This housing joins two axes of a walking space arm at right angles and usually encloses a joint drive; 36 are needed a year. Measure from the crossing, with z along the drive and x along the branch. Flange faces stand at z = 81 and x = 81 mm. Each meets a 130 mm flange, mostly with a 99.86 mm spigot, eight M5 screws on a 118 mm circle from 22.5°, and two 3 mm pins on that circle, 34° either side of −x on the drive's face and of +y on the branch's.

The drive slides in from +z. It is 99.92 mm across at z = 8 to 32 and sheds heat there; an 80 mm board and a plugged lead pass the rear. A 106 mm cap closes z = −64 with eight M3 screws at 48.5 mm radius, 27° and 63° into each quarter. Torque or bending reaches 686 N m. The free sides should accept M4 brackets.

Two bores must meet squarely and carry 686 N m, at a volume too small for casting tools. I rough the housing out of 7075 billet, have it hardened to T6, then finish-mill and bore it.

The barrel is 106 mm outside and 100 mm inside, so the drive's heated band lies close to the wall, except for the third of it that faces the open neck. The neck is 104 over 98 mm, opening to 100 mm for the last 6 mm, where the spigot sits. Its 3 mm wall sees about 686,000 / (π × 50.5² × 3) = 29 MPa in bending. An 8 mm fillet rounds the crotch, where the two tubes meet. Stress peaks there: by the piping rule for a plain tee it is 2 × 0.9 / (3 / 51.5)^(2/3) = 12 times the neck's, or about 340 MPa. The 2 is for the butt weld from which that rule counts. This is two thirds of the 500 MPa or so at which thin 7075-T6 yields. A billet 130 mm thick, hardened whole, can have little over half of that yield inside, so I harden after roughing.

Both flanges are 8 mm thick. At the rear a 12 mm long rim, bored 88 mm, gives the cap's M3 threads 9 mm of width and still passes the 80 mm board. A notch in it lets the plugged lead by.

Three flat pads hold eight M4 threads each. These are blind, 5.3 mm deep, so no dust gets in. Only 1 mm of wall is left behind them, as much as the point of a common 3.3 mm drill takes, so I mill their bottoms flat.

CAD program (build123d, mm):

```python
"""T housing."""

import math
from build123d import *

FACE = 81                         # crossing of a T housing to both of its flange faces
BARREL_R, BORE_R = 53, 50         # housings and booms; the bore is the 100 H7 seat of the spigots
FLANGE_R = 65
FLANGE_T = 8
BOLT_R, BOLTS = 59, 8             # M5
DOWEL_D = 3
DOWEL_AT = 34
SPIGOT_L = 5
PIN_MOUTH_D = 3.8
LEAD = 0.5                        # lead-in chamfer
CLEAR = {2.5: 2.9, 3: 3.4, 4: 4.5, 5: 5.5, 8: 8.5}      # clearance holes
SEAM = -64                        # housing to cap
NECK_R, NECK_BORE_R, CROTCH_R = 52, 49, 8
RIM_R, RIM_T = 44, 12             # inner rim that takes the cap screws
CABLE_NOTCH, CABLE_NOTCH_AT = (12, 20, 4.5), 43.5      # passes the harness with its plug
PAD_W, PAD_END, PAD_TOP, PAD_CORNER = 21, 22, 56, 3
PAD_ANGLES = (90, 180, 270)
PAD_HOLES = [(side * 5.5, z) for side in (1, -1) for z in (66.5, 56.5, 40.5, 30.5)]      # M4, for stops and brackets
PAD_TAP_DEPTH = 5.3               # blind, so that no dust gets in
CAP_SCREW_R, CAP_TAP_DEPTH = 48.5, 9.5
CAP_ANGLES = [quarter + a for quarter in range(0, 360, 90) for a in (27, 63)]
UP, DOWN = (Align.CENTER, Align.CENTER, Align.MIN), (Align.CENTER, Align.CENTER, Align.MAX)
CUT = Mode.SUBTRACT


def polar(r, angle):
    return r * math.cos(math.radians(angle)), r * math.sin(math.radians(angle))


def circle_of(r, count, start=0.0):
    return [polar(r, start + k * 360 / count) for k in range(count)]


def at_height(z, spots):
    return [(x, y, z) for x, y in spots]


def facing(angle, r=0.0):
    """The plane square to a radius, sketched as (across, z)."""
    return Plane(polar(r, angle), x_dir=polar(1, angle + 90), z_dir=polar(1, angle))


def chamfered(corners):
    """The points (r, z) of a half section; a corner's third number is its chamfer."""
    points = []
    for before, corner, after in zip(corners[-1:] + corners[:-1], corners, corners[1:] + corners[:1]):
        if len(corner) == 2:
            points.append(corner)
            continue
        for other in (before, after):
            share = corner[2] / math.dist(corner[:2], other[:2])
            points.append((corner[0] + share * (other[0] - corner[0]), corner[1] + share * (other[1] - corner[1])))
    return points


def outline(corners, plane=Plane.XY):
    """A face through corners; a corner's third number is its fillet."""
    face = Face(Wire.make_polygon([corner[:2] for corner in corners]))
    for corner in corners:
        if len(corner) == 3:
            face = face.fillet_2d(corner[2], [face.vertices().sort_by_distance((*corner[:2], 0))[0]])
    return plane * face


def rounded_plate(length, width, corner=3):
    return outline([(x * length / 2, y * width / 2, corner) for x, y in ((1, 1), (-1, 1), (-1, -1), (1, -1))])


def half_section(corners, roots=None):
    """Roots gives the radius of each corner (r, z) that is rounded."""
    return outline([(*spot, roots[spot]) if spot in (roots or {}) else spot for spot in chamfered(corners)], Plane.XZ)


BOLT_SPOTS = circle_of(BOLT_R, BOLTS, 180 / BOLTS)
DOWEL_SPOTS, JACK_SPOTS = ([polar(BOLT_R, middle + side * DOWEL_AT) for side in (1, -1)] for middle in (180, 0))
CAP_SPOTS = [polar(CAP_SCREW_R, a) for a in CAP_ANGLES]
BRANCH = facing(0)
FLANGE_PIN_HOLE = DOWEL_D + 0.03


def small_holes():
    """What the two pin holes and the two jacking holes take out of a flange whose face is z = 0."""
    with BuildPart() as holes:
        with Locations(*DOWEL_SPOTS):
            Cylinder(FLANGE_PIN_HOLE / 2, FLANGE_T, align=DOWN)
            Cone(1, PIN_MOUTH_D / 2, PIN_MOUTH_D / 2 - 1, align=DOWN)
        with Locations(*JACK_SPOTS):
            Cylinder(3 / 2, FLANGE_T, align=DOWN)
    return holes.part


NECK_SEAT = FACE - SPIGOT_L - 1
T_BORE = [(0, SEAM), (RIM_R, SEAM), (RIM_R, SEAM + RIM_T), (BORE_R, SEAM + RIM_T), (BORE_R, FACE - LEAD), (BORE_R + LEAD, FACE), (0, FACE)]
T_NECK_BORE = [(0, 0), (NECK_BORE_R, 0), (NECK_BORE_R, NECK_SEAT), (BORE_R, NECK_SEAT), (BORE_R, FACE - LEAD), (BORE_R + LEAD, FACE), (0, FACE)]


def t_body():
    """Barrel, neck, flanges and pads of the T housing, still solid."""
    back = FACE - FLANGE_T
    with BuildPart() as body:
        with Locations((0, 0, SEAM)):
            Cylinder(BARREL_R, FACE - SEAM, rotation=(0, 0, 180), align=UP)
        with Locations(BRANCH):
            Cylinder(NECK_R, FACE, rotation=(0, 0, 90), align=UP)
        fillet([e for e in body.edges() if e.geom_type not in (GeomType.LINE, GeomType.CIRCLE)], CROTCH_R)
        with Locations(Plane.XY.offset(back), BRANCH.offset(back)):
            Cylinder(FLANGE_R, FLANGE_T, align=UP)
        for angle in PAD_ANGLES:
            top = facing(angle, PAD_TOP)
            extrude(outline([(-PAD_W / 2, PAD_END, PAD_CORNER), (PAD_W / 2, PAD_END, PAD_CORNER), (PAD_W / 2, back), (-PAD_W / 2, back)], top), PAD_TOP - BORE_R, dir=-top.z_dir)
    return body.part


with BuildPart() as housing:
    add(t_body())
    revolve(half_section(T_BORE), Axis.Z, mode=CUT)
    revolve(BRANCH * half_section(T_NECK_BORE), Axis.X, mode=CUT)
    with Locations(*[facing(angle, PAD_TOP) for angle in PAD_ANGLES]), Locations(*PAD_HOLES):
        Cylinder(4 / 2, PAD_TAP_DEPTH, align=DOWN, mode=CUT)
    with Locations(Plane.XY.offset(FACE), BRANCH.offset(FACE)):
        with Locations(*BOLT_SPOTS):
            Cylinder(CLEAR[5] / 2, FLANGE_T, align=DOWN, mode=CUT)
    add([face * small_holes() for face in (Plane.XY.offset(FACE), Location(BRANCH.offset(FACE)) * Rot(0, 0, 180))], mode=CUT)
    with Locations(*at_height(SEAM, CAP_SPOTS)):
        Cylinder(3 / 2, CAP_TAP_DEPTH, align=UP, mode=CUT)
    extrude(Pos(CABLE_NOTCH_AT, 0, SEAM) * rounded_plate(*CABLE_NOTCH), RIM_T, dir=(0, 0, 1), mode=CUT)

result = housing.part
```
